- Drives a small gripper both ways with air at up to 8 bar, and should start at 0.7 bar.
- Datum: its underside, z up.
- Bore: 20 mm.
- Main seal: a four-lobed ring of 1.78 mm section. It must touch the bore only between z 1.5 and z 4.5, to keep clear of a ramp and an air passage.
- Rod: 4.95 mm, from above, its end at z 2.9, with an M3 thread. The screw comes from below with a countersunk head of 6.72 mm.
- No air may pass along the rod; an O-ring of 4.8 x 1 mm is available.
- At the piston's highest point, with the gripper's opening stop taken out, the cylinder's roof is at z 6.4.
- Unoiled air, 12.7 mm of travel in 0.2 s; 500 a year.

Low starting friction settles the main groove. At 16.8 mm in diameter it leaves 1.6 mm for a 1.78 mm ring, a squeeze of 10%. The groove runs from z 1.4 to 3.6. Its lower face lies 0.1 mm below the permitted band, but the ring's lobes are round, about 0.36 mm in radius. With the ring against that face, the lower lobe is centred at z 1.76 and, flattened by 0.09 mm, touches the bore from about z 1.52 up: just within the band while there is no pressure. But air from above at 8 bar puts 1.3 N on each millimetre of ring and flattens the lobes against that face too, by some 0.08 mm, so that contact starts near z 1.44. As drawn, the ring therefore misses its band. The groove's lower face must move up to z 1.5; the 2.1 mm of width that remains is enough for the ring. The rim is 19.85 mm, so the metal clears the bore.

The rod needs its own seal, and the rim is too short to hold that above the screw. A 10 mm hub therefore rises to z 6.2, just under the roof, with a 6.6 mm groove inside for the small O-ring.

A countersink from below takes the screw head flush and centres it. It leaves 1.1 mm of straight hole under the rod.

The piston is turned from 6061-T6, light for a quick stroke. Rim, both grooves and pilot are cut in one chucking so that they run true.

The model, in CadQuery:

```python
"""Piston."""

import cadquery as cq

LEAD_IN = 0.3
ROD_D = 5
ROD_CHAMFER = 0.2
PISTON_D = 19.85
PISTON_LAND, PISTON_GROOVE_D, PISTON_GROOVE_W, PISTON_T = 1.4, 16.8, 2.2, 4.6  # the bore squeezes the ring 10% onto this groove, so that the piston starts at 0.7 bar
PISTON_HUB_D, PISTON_H, PISTON_FLOOR = 10, 6.2, 2.9
PISTON_HOLE, PISTON_SINK = 3.2, 6.8
HUB_GROOVE_Z, HUB_GROOVE_D, HUB_GROOVE_W = 4.1, 6.6, 1.35

r, groove, hub = PISTON_D / 2, PISTON_LAND + PISTON_GROOVE_W, PISTON_HUB_D / 2
pilot, hub_groove = ROD_D / 2, HUB_GROOVE_Z + HUB_GROOVE_W
piston = (
    cq.Workplane("XZ")
    .polyline([
        (PISTON_SINK / 2, 0), (r - LEAD_IN, 0), (r, LEAD_IN), (r, PISTON_LAND), (PISTON_GROOVE_D / 2, PISTON_LAND), (PISTON_GROOVE_D / 2, groove), (r, groove),
        (r, PISTON_T - LEAD_IN), (r - LEAD_IN, PISTON_T), (hub, PISTON_T), (hub, PISTON_H - LEAD_IN), (hub - LEAD_IN, PISTON_H),
        (pilot + ROD_CHAMFER, PISTON_H), (pilot, PISTON_H - ROD_CHAMFER), (pilot, hub_groove), (HUB_GROOVE_D / 2, hub_groove), (HUB_GROOVE_D / 2, HUB_GROOVE_Z), (pilot, HUB_GROOVE_Z),
        (pilot, PISTON_FLOOR), (PISTON_HOLE / 2, PISTON_FLOOR), (PISTON_HOLE / 2, (PISTON_SINK - PISTON_HOLE) / 2),
    ])
    .close()
    .revolve(360, (0, 0, 0), (0, 1, 0))
)

result = piston
```
